- Job: keep a pallet-lifting beam upright and in place while it rises 60 mm, and end its stroke.
- Datum: top of the bronze guide bush, where the beam's steel cap rests when lowered.
- Bush: 26 mm bore, from the datum down to 46 mm.
- Housing: below the bush a shoulder faces down, 48.2 mm under the datum, in a 38 mm well. A loose washer, 36 mm across, hangs at the rod's lower end and must meet this shoulder at full height.
- Cap: a recess 25.5 mm across and 2 mm deep in its underside takes the rod; an M8 screw comes from above.
- The washer takes an M8 screw from below.
- Side load: 500 N at the cap when the laden robot brakes, worst at full height.
- 2,000 a year.

The length follows from the stroke. When lowered, the rod must reach 48.2 + 60 mm below the datum, so that its washer meets the shoulder after exactly 60 mm. With 2 mm in the cap's recess, that makes 110.2 mm. At full height its end is still below the bush, so the whole bush guides it.

It is hardened ground shafting of 25.4 mm, bought to size, which slides on bronze without more finishing and leaves 0.6 mm of play. At full height the cap is 60 mm above the bush: 500 N x 60 mm on 1,610 mm³ is 19 MPa, so the rod bends very little.

The part is only faced, chamfered 0.5 mm and tapped M8, 18 mm deep, at both ends. Since the ends are alike, it can't be fitted the wrong way round. The recess in the cap takes the side load, and the screw only has to clamp.

CAD program (CadQuery, mm):

```python
"""Guide rod, upright; z = 0 is its lower end, and the bush's top lies at z = 108.2 when the beam is lowered."""

import cadquery as cq

T3 = 3.04
T5 = 4.76
PITCH = {3: 0.5, 4: 0.7, 5: 0.8, 6: 1, 8: 1.25, 10: 1.5, 12: 1.75}
TAP_DRILL = {3: 2.5, 4: 3.3, 5: 4.2, 6: 5, 8: 6.8, 10: 8.5, 12: 10.2}
LEAD_IN = 0.5
ROD_THREAD = 18

BEAM_TOP = 415
HOOD_ROOF = BEAM_TOP - T5
ROD_D = 25.4
ROD_Z = 290
CAP_T = 9
CAP_RECESS = 2
CAP_Z = HOOD_ROOF - T3


def blind_thread(size, depth):
    """Tapped hole, drilled three pitches deeper than its thread."""
    core, floor = TAP_DRILL[size] / 2, depth + 3 * PITCH[size]
    return (
        cq.Workplane("XZ")
        .polyline([(0, 0), (size / 2, 0), (size / 2, -depth), (core, -depth), (core, -floor), (0, -floor - 0.6 * core)])
        .close()
        .revolve(360, (0, 0), (0, 1))
    )


length = CAP_Z - CAP_T + CAP_RECESS - ROD_Z
thread = blind_thread(8, ROD_THREAD)

result = (
    cq.Workplane("XY")
    .circle(ROD_D / 2)
    .extrude(length)
    .edges("%CIRCLE")
    .chamfer(LEAD_IN)
    .cut(thread.translate((0, 0, length)))
    .cut(thread.mirror("XY"))
)
```
